This cap shuts a sterile media bottle and is turned by a gloved hand. Measured down from the rim of the PET neck, a right-hand 38-430 thread (one start, 37.5 mm nominal, 4.23 mm pitch) runs from 12.0 to 22.6 mm. A carrying ring begins at 25.3 mm; on some other necks the obstacle is at 24 mm. The rim is 34.2 mm across outside. The bore is 28 mm, give or take 0.2, with its inner edge rounded to 1.4 mm radius from 0.9 mm below the rim.

The joint must hold 0.7 bar, stay tight from −80 to 60 °C, close with at most 2.5 N m and open within 3 turns. Cartons press on the top with 100 N over a 20 mm circle. The cap touches the medium and is sterilised by electron beam. Keep it within 50 mm across. Quantity: 1,000,000 a year.

The bore varies, so the seal must adapt. I hang a springy ring from the top, 0.6 mm thick at its tip and 1.6 mm at its root, with a 20° cone that wedges into the rounded mouth. Torque sets the squeeze, about 0.2 mm a side; a bore 0.2 mm off size only shifts the end by 23° of turn. 

Seated 23.8 mm below the rim, the skirt clears a 24 mm obstacle by 0.2 mm, but just lands at the largest bore.

The cap is injection moulded in a radiation-stable medical PP, gated at the middle of the top. The plain bore lies within the thread's crests, so the core unscrews. The top is 2.2 mm thick and bears about 14 MPa under the cartons.

Sixty-four ribs give grip above a smooth 10 mm band. At −80 °C the ring shrinks about 0.06 mm a side more than the neck, so cold sealing needs a test.

The model, in CadQuery:

```python
"""Cap, top up, with z from the skirt's edge; the seated rim lies at z = CAP_DEPTH.

RIM_Z, THREAD_Z, THREAD_TOP, HEIGHT and CAP_Z are heights above the bottle's foot.
"""

from math import cos, radians, sin, sqrt, tan
import cadquery as cq

WALL = 1.4  # the bottle's, here the radius of its rounded mouth; drawn even up to the rim, where a preform's neck is thicker
RIM_Z = 101.1
LIP_H = 0.9
MOUTH_D = 28
THREAD_D, PITCH, TURNS, THREAD_Z = 37.5, 4.23, 2.5, 78.5
THREAD_TOP = THREAD_Z + TURNS * PITCH
RUN_OUT = 0.8
HEIGHT = 106.3
CAP_D, CAP_H, CAP_DRAFT = 41.7, 29, 1.5
CAP_Z = HEIGHT - CAP_H
CAP_DEPTH = RIM_Z - CAP_Z  # to the seated rim: under the 24 of a 38-430 neck, so that it seals before the skirt lands
DOME_R, EDGE_R = 95, 2
BAND_H = 10
RIBS, RIB_R, RIB_H, RIB_STEP = 64, 0.85, 0.3, 0.1  # the crests lie RIB_STEP inside the band
RIB_FOOT = 1  # the grooves between them slope out to the band
TOP_T, INSIDE_R = 2.2, 1.2
ENTRY_D = 39  # lead-in under the thread
CAP_THREAD_Z, CAP_THREAD_TOP = THREAD_Z - CAP_Z, THREAD_TOP - CAP_Z + RUN_OUT  # mostly behind the thicker band, with some to spare
BORE_D, BORE_TOP_D = 35.2, 34.9  # within the thread's crests, so that the core unscrews
SEAL_ANGLE, SEAL_DRAFT = 20, 1  # its cone and its other faces, from the axis
SEAL_BELOW, SEAL_ABOVE = 1.8, 0.6  # the cone's reach from the seated rim
SEAL_TIP, SEAL_ROOT_R = 0.6, 0.6
SEAL_SQUEEZE = 0.2  # a side, set by the closing torque whatever the mouldings' scatter; 0.06 of it shrinks away at -80 C
SEAT_R = MOUTH_D / 2 + WALL * (1 - cos(radians(SEAL_ANGLE)))  # the circle on which cone and mouth touch
SEAT_Z = CAP_DEPTH - LIP_H + WALL * sin(radians(SEAL_ANGLE))


def skirt_r(z):
    return CAP_D / 2 - z * tan(radians(CAP_DRAFT))


def seal_r(z):
    return SEAT_R + SEAL_SQUEEZE + (z - SEAT_Z) * tan(radians(SEAL_ANGLE))


def on_dome(r, x):
    return x, CAP_H - DOME_R + sqrt(r**2 - x**2)


def meet_dome(r, x, z, slope):
    """Where the line through (x, z), with slope dx/dz, meets the dome of radius r."""
    k = x + slope * (CAP_H - DOME_R - z)
    u = (sqrt(r**2 * (1 + slope**2) - k**2) - k * slope) / (1 + slope**2)
    return k + slope * u, CAP_H - DOME_R + u


root, foot = RIB_STEP + RIB_H, BAND_H + RIB_FOOT
tip, knee, draft = CAP_DEPTH - SEAL_BELOW, CAP_DEPTH + SEAL_ABOVE, tan(radians(SEAL_DRAFT))

# smooth band and the wall behind the ribs
cap = (
    cq.Workplane("XZ")
    .polyline([(0, 0), (skirt_r(0), 0), (skirt_r(BAND_H), BAND_H), (skirt_r(foot) - root, foot),
               (skirt_r(CAP_H) - root, CAP_H), (0, CAP_H)])
    .close()
    .revolve(360, (0, 0, 0), (0, 1, 0))
)

# grip ribs, leaning with the draft
rib = (
    cq.Workplane("XY")
    .circle(RIB_R)
    .extrude(CAP_H - BAND_H)
    .rotate((0, 0, 0), (0, 1, 0), -CAP_DRAFT)
    .val()
)
ribs = (
    cq.Workplane("XY", origin=(0, 0, BAND_H - RIB_R))
    .polarArray(skirt_r(BAND_H - RIB_R) - RIB_STEP - RIB_R, 0, 360, RIBS)
    .eachpoint(lambda loc: rib.moved(loc), useLocalCoordinates=True)
)
cap = cap.union(ribs)

# dome and its round edge, in which the ribs run out
edge = meet_dome(DOME_R, skirt_r(0), 0, -tan(radians(CAP_DRAFT)))
crown = (
    cq.Workplane("XZ")
    .moveTo(0, 0)
    .lineTo(skirt_r(0), 0)
    .lineTo(*edge)
    .threePointArc(on_dome(DOME_R, edge[0] / 2), (0, CAP_H))
    .close()
    .revolve(360, (0, 0, 0), (0, 1, 0))
    .edges(cq.selectors.NearestToPointSelector((0, 0, edge[1])))
    .fillet(EDGE_R)
)
cap = cap.intersect(crown)

# lead-in, 38-430 thread and plain bore, up to a ceiling that follows the dome, around the seal ring
ceiling_r = DOME_R - TOP_T
bore_z = CAP_THREAD_TOP + RUN_OUT
bore_top = meet_dome(ceiling_r, BORE_D / 2, bore_z, (BORE_TOP_D - BORE_D) / 2 / (CAP_H - bore_z))
seal_outer = meet_dome(ceiling_r, seal_r(knee), knee, draft)
seal_inner = meet_dome(ceiling_r, seal_r(tip) - SEAL_TIP, tip, -draft)
inside = (
    cq.Workplane("XZ")
    .moveTo(0, 0)
    .lineTo(ENTRY_D / 2, 0)
    .lineTo(THREAD_D / 2, CAP_THREAD_Z)
    .lineTo(THREAD_D / 2, CAP_THREAD_TOP)
    .lineTo(BORE_D / 2, bore_z)
    .lineTo(*bore_top)
    .threePointArc(on_dome(ceiling_r, (bore_top[0] + seal_outer[0]) / 2), seal_outer)
    .lineTo(seal_r(knee), knee)
    .lineTo(seal_r(tip), tip)
    .lineTo(seal_r(tip) - SEAL_TIP, tip)
    .lineTo(*seal_inner)
    .threePointArc(on_dome(ceiling_r, seal_inner[0] / 2), (0, CAP_H - TOP_T))
    .close()
    .revolve(360, (0, 0, 0), (0, 1, 0))
    .edges(cq.selectors.NearestToPointSelector((0, 0, bore_top[1])))
    .fillet(INSIDE_R)
    .edges(cq.selectors.BoxSelector((-1, -1, seal_outer[1] - 0.1), (1, 1, seal_inner[1] + 0.1)))
    .fillet(SEAL_ROOT_R)
)
cap = cap.cut(inside)

result = cap
```
